A split grommet in a 102 to 105 mm floor-tile hole closes when this half, 30,000 a year, is lowered over two pins on the fixed half. Heights are from the tile's top, distances from the hole's axis. The pins, centred 44.6 to each side, start at −38, where they are 4.6 wide and span 5.5 to 9.1 past the seam. They narrow 0.5° on the sides and 1° on the ends up to −5.5, then by a nose up to 0. Their webs are 2 mm thick, 2.6 at the foot, and 30 high. That half's foot rings, 0.8 high, reach 0.8 past the middle as a stop. A cover rests on a deck at 3.0, with eight 2.6 mm studs at radius 59, every 24° from −84°, and 4.2 mm screws at 61.5, ±50°. The studs are melted down under this half's plate to heads 4.2 across and 1.2 high. The cover's ceiling is at 7.6 and its rim's inside at 68.9 or more; under it a strip brush's backing, from 49.9 to 54, ends 1.9 from the seam. The fitter may start 4 mm back; cables pull outward with 100 N.

The pins decide this piece. It is an ABS injection moulding with a block at each end of the skirt, and in each block a socket that follows the pin's taper with 0.2 mm of play. The last 4 mm at the mouth flare by 2.3 mm toward the seam and 0.6 mm to each side, which, with the pin's nose, gathers a half that starts 4 mm back.

A 2.4 mm slot lets the web in. Its lips hold the pin's shoulders against the outward pull, and the 2.6 mm foot springs them by 0.1 mm each for grip. Above the socket a 4.8 mm wide recess clears the nose, and lets the mould's core meet the pin that forms the socket, so no side action is needed.

The blocks' corners stay inside a 50 mm radius and so enter the hole. The skirt is flattened at 43 mm to make room for them. The end face leans back 3° on the way down, so it closes without rubbing. The foot rings stop short of the stops, and the plate lands on these.

The model, in build123d:

```python
"""Female base, on the +x side of the seam. z = 0 is the skirt's foot, 38 below the tile's top."""

from math import radians, tan
from build123d import *

FLANGE_R = 71.5
FLANGE_H = 10
SKIRT_H = 38  # below the top of the tile
WALL = 2.2
DRAFT = 1
END_DRAFT = 0.5  # on the blocks, and on the sides of pins and webs
SEAM = 0.1  # each half stands back from the middle by this
PLAY = 0.2  # between mouldings, a side
TOP_T = 2.4
RIM_DRAFT = 3
BORE_FILLET = 0.8
ROOT_FILLET = 0.7
SCREW_R, SCREW_ANGLE = 61.5, 50
SCREW_D = 4.5  # clearance for a #8 self-drilling screw
POST_D = 8.5
RIB_T = 1.4
SPOKE_PITCH = 12
STUD_ANGLES = [SPOKE_PITCH * i for i in range(-7, 8, 2)]  # for the cover's studs
STUD_R = 59
STUD_CHAMFER = 0.4
PLATE_R = 68.7  # inside the cover's rim
FOOT_H, FOOT_R, FOOT_W = 0.8, 53, 3  # pads and two rings bear on the tile and shut the air's way under the flange
FOOT_LAP = 0.9  # the male rings reach under the female plate, which stops on them, level
STUD_HOLE = 2.7
SPOT_D, SPOT_H = 5.2, 0.6  # sink the studs' heads clear of the tile
END_T = 1.6  # walls that close the flange and cap the brush
SKIRT_R = 50  # at the tile's top; enters a hole of 102 to 105
FLAT_Y = 43  # the skirt is flattened at the seam, so that the joint passes the hole
FLAT_FILLET = 4
SEAM_LEAN = 3  # below the flange
BLOCK_Y, BLOCK_L, BLOCK_CORNER = 49, 12, 3  # holds the socket
RECESS_W = 4.8  # cores the block out above the socket
PIN_X, PIN_Y, PIN_H = 5.5, 44.6, 32.5  # the shoulders stand PIN_X past the seam
PIN_L, PIN_W = 3.6, 4.6  # at the foot
NOSE_H, NOSE_BACK, NOSE_IN = 5.5, 1.3, 0.3  # the shoulders ramp back, the other faces in
FUNNEL_H, FUNNEL_LIP, FUNNEL_END, FUNNEL_SIDE = 4, 2.3, 1.3, 0.6  # the socket's mouth
WEB_T, WEB_H, WEB_TIP = 2, 30, 0.9
WEDGE_H, GRIP = 6, 0.1  # the web's foot springs each lip by GRIP, and holds the joined ring together
BACK_R = 54
BACK_LEG = 4.1
CEILING = FLANGE_H - TOP_T  # in the cover
DECK = FOOT_H + WALL  # top of the base's plate, over the tile
PLATE_Z = SKIRT_H + FOOT_H  # underside of that plate, in the base
DECK_Z = SKIRT_H + DECK
SEAT_R = BACK_R + PLAY
MOUTH_R = BACK_R - BACK_LEG
BOTTOM = (Align.CENTER, Align.CENTER, Align.MIN)


def slope(angle):
    return tan(radians(angle))


def polar(radius, angles, z=0):
    """Places on a circle, each turned to face outward."""
    return Locations(*[Rot(Z=angle) * Pos(radius, 0, z) for angle in angles])


def screws(z=0):
    return polar(SCREW_R, (-SCREW_ANGLE, SCREW_ANGLE), z)


def under(z):
    """The plane at height z, facing down."""
    return Plane((0, 0, z), x_dir=(1, 0, 0), z_dir=(0, 0, -1))


def seam_plane(z, lean):
    """The split face through height z; with a positive lean it falls back on the way down."""
    return Plane((SEAM, 0, z), x_dir=(0, 1, 0), z_dir=(1, 0, slope(lean)))


def half_ring(inner, outer, x):
    """Adds to the open sketch a ring that ends at x."""
    Circle(outer)
    Circle(inner, mode=Mode.SUBTRACT)
    split(bisect_by=Plane.YZ.offset(x))


def funnel(inset, height):
    """The skirt's whole form, a cone with two flats; with an inset, the room in it."""
    low = -inset - SKIRT_H * slope(DRAFT)
    high = low + height * slope(DRAFT)
    with BuildPart() as form:
        Cone(SKIRT_R + low, SKIRT_R + high, height, align=BOTTOM)
        with BuildSketch(Plane.YZ):
            Trapezoid(2 * (FLAT_Y + high), height, 90 + DRAFT, align=(Align.CENTER, Align.MIN))
        extrude(amount=FLANGE_R, both=True, mode=Mode.INTERSECT)
        fillet(form.edges().filter_by_position(Axis.Z, 1, height - 1).filter_by(GeomType.LINE, reverse=True), FLAT_FILLET - inset)
    return form.part


def pin(socket):
    """A pin, tapered and with a nose; or the socket that takes it, with a funnel."""
    play = PLAY if socket else 0
    # Height, and how far the shoulders, the far face and the sides stand out from the taper there
    if socket:
        levels = [(0, FUNNEL_LIP, FUNNEL_END, FUNNEL_SIDE), (FUNNEL_H, 0, 0, 0), (PIN_H, 0, 0, 0)]
    else:
        levels = [(0, 0, 0, 0), (PIN_H, 0, 0, 0), (PIN_H + NOSE_H, -NOSE_BACK, -NOSE_IN / 3, -NOSE_IN)]
    with BuildPart() as form:
        for z, near, far, side in levels:
            grow = play - z * slope(DRAFT)
            length = PIN_L + 2 * grow + near + far
            with BuildSketch(Plane.XY.offset(z)) as section:
                with Locations((PIN_X - grow - near, 0)):
                    Rectangle(length, PIN_W + 2 * (play - z * slope(END_DRAFT) + side), align=(Align.MIN, Align.CENTER))
                fillet(section.vertices().group_by(Axis.X)[-1], length / 3)
        loft(ruled=True)
    return form.part


def web(slot):
    """The web from the male half to a pin, with a wedge for a foot and a ridge on top; or the slot for it."""
    def thick(z):
        return WEB_T - 2 * z * slope(END_DRAFT)

    if slot:
        levels = [(z, thick(z) + 2 * PLAY) for z in (0, WEB_H + PLAY)]
    else:
        levels = [(0, WEB_T + 2 * (PLAY + GRIP)), *[(z, thick(z)) for z in (WEDGE_H, WEB_H - WEB_T)], (WEB_H, WEB_TIP)]
    with BuildPart() as form:
        for z, width in levels:
            root = (PLATE_Z - z) * slope(SEAM_LEAN) - WALL / 2
            with BuildSketch(Plane.XY.offset(z)):
                with Locations((root, 0)):
                    Rectangle(PIN_X + PIN_L / 2 - root, width, align=(Align.MIN, Align.CENTER))
        loft(ruled=True)
    return form.part


male = False

lean, foot_x = (-SEAM_LEAN, SEAM - FOOT_LAP) if male else (SEAM_LEAN, SEAM + FOOT_LAP)
with BuildPart() as base:
    # Skirt, with a block at each end; the male half keeps only a post of it
    with BuildSketch(under(PLATE_Z)):
        RectangleRounded(2 * BLOCK_L, 2 * BLOCK_Y, BLOCK_CORNER)
    extrude(amount=PLATE_Z, taper=END_DRAFT)
    if male:
        split(bisect_by=seam_plane(PLATE_Z, lean).offset(WALL), keep=Keep.BOTTOM)
    add(funnel(0, PLATE_Z))
    split(bisect_by=seam_plane(PLATE_Z, lean))

    # Plate, with the feet that bear on the tile
    with BuildSketch(Plane.XY.offset(PLATE_Z)):
        Circle(PLATE_R)
        split(bisect_by=Plane.YZ.offset(SEAM))
    extrude(amount=WALL, taper=DRAFT)
    underside = base.faces().filter_by(Plane.XY).filter_by_position(Axis.Z, SKIRT_H, PLATE_Z + PLAY)[0]
    fillet([edge for edge in underside.edges() if SEAM + PLAY < edge.center().X < SEAT_R], ROOT_FILLET)
    with BuildSketch(under(PLATE_Z)):
        half_ring(PLATE_R - RIB_T, PLATE_R, foot_x)
        half_ring(FOOT_R, FOOT_R + FOOT_W, foot_x)
        with screws():
            Circle(POST_D / 2)
    extrude(amount=FOOT_H, taper=DRAFT)

    # The cables' way through, rounded at both mouths
    way = funnel(WALL, DECK_Z)
    add(way, mode=Mode.SUBTRACT)
    levels = base.edges().group_by(Axis.Z)
    fillet([edge for edge in levels[0] + levels[-1] if way.distance_to(edge.center()) < SEAM], BORE_FILLET)

    # End walls
    with BuildSketch(Plane.XY.offset(DECK_Z)):
        with Locations((SEAM + WALL * slope(DRAFT), MOUTH_R)):
            Rectangle(END_T, PLATE_R - PLAY - MOUTH_R, align=Align.MIN)
        mirror(about=Plane.XZ)
    extrude(amount=CEILING - DECK - PLAY, taper=DRAFT)

    # Holes for the screws and the cover's studs
    with screws(DECK_Z):
        Hole(SCREW_D / 2 + PLAY)
    with polar(STUD_R, STUD_ANGLES, DECK_Z):
        CounterSinkHole(STUD_HOLE / 2, STUD_HOLE / 2 + STUD_CHAMFER, WALL)
    with BuildSketch(Plane.XY.offset(PLATE_Z)):
        with polar(STUD_R, STUD_ANGLES):
            Circle(SPOT_D / 2)
    extrude(amount=SPOT_H, taper=RIM_DRAFT, mode=Mode.SUBTRACT)

    # The joint. Nose and funnel gather a half that starts up to 4 back from the seam
    with Locations((0, PIN_Y), (0, -PIN_Y)):
        if male:
            add([pin(socket=False), web(slot=False)], rotation=(0, 0, 180))
        else:
            add([pin(socket=True), web(slot=True)], mode=Mode.SUBTRACT)
    if not male:
        with BuildSketch(under(DECK_Z)):
            with Locations((0, PIN_Y), (0, -PIN_Y)):
                Rectangle(2 * (BLOCK_L - WALL), RECESS_W)
        extrude(amount=DECK_Z - PIN_H, taper=DRAFT, mode=Mode.SUBTRACT)

result = base.part
```
